Design the piece that locates one end of a fixed wheel axle on a steel side plate. The axle's end is 20 mm in diameter with two flats 17 mm apart, and reaches 2.5 mm into your piece; its rim has a 0.5 mm chamfer. A spacer tube, 25 mm outside, stops 3 mm from the plate and must be clamped against your piece by an M10 bolt on the axle's line. The wheel arrives complete with its axle and has to slide in square to that line, by hand, often with mud about. The axle must not turn. Worst load is 2 kN, either straight into the seat or sideways onto the flats. The narrowest side plate gives a circle 40 mm across to sit on. Yearly need: 3,840.

The axle comes in sideways, so the seat is a disc with an open slot, laser-cut from 3 mm S235. That thickness fills the space between plate and spacer, and the bolt's clamp force passes straight through it.

The slot is 17.3 mm wide and ends in an arc of 20.3 mm diameter. The 0.3 mm of play lets the axle in by hand, while the flats stop it from turning. The mouth flares at 30° a side to about 23 mm, so the fitter needn't aim.

Sideways load bears on a flat about 10.5 mm long and 2.5 mm deep: 2,000 / 26 = 77 MPa. In the closed end the axle's chamfer leaves 2 mm of depth to bear: 2,000 / (17 x 2) = 59 MPa. Mild steel takes both.

The disc is 36 mm across. It leaves almost 8 mm of metal behind the axle, and a 2 mm rim for a small weld inside the 40 mm circle.

The part in CadQuery (millimetres):

```python
"""Axle seat. The slot opens toward +x."""

import math
import cadquery as cq

BEARING_BORE = 20
SEAT_T, SEAT_R, SEAT_PLAY, SEAT_MOUTH, SEAT_FLARE = 3, 18, 0.3, 9, 30  # slotted seats inside the side plates locate, clock and carry the axles
AXLE_FLATS = 17

half = (AXLE_FLATS + SEAT_PLAY) / 2
mouth = half + (SEAT_R - SEAT_MOUTH) * math.tan(math.radians(SEAT_FLARE))
bore_r = (BEARING_BORE + SEAT_PLAY) / 2
flat_x = -math.sqrt(bore_r**2 - half**2)  # where the flats meet the bore
side = [(flat_x, half), (SEAT_MOUTH, half), (SEAT_R, mouth), (SEAT_R + 1, mouth)]

slot = (
    cq.Workplane("XY")
    .polyline([(x, -y) for x, y in side] + side[::-1])
    .threePointArc((-bore_r, 0), (flat_x, -half))
    .close()
    .extrude(SEAT_T)
)
seat = cq.Workplane("XY").circle(SEAT_R).extrude(SEAT_T).cut(slot)

result = seat
```
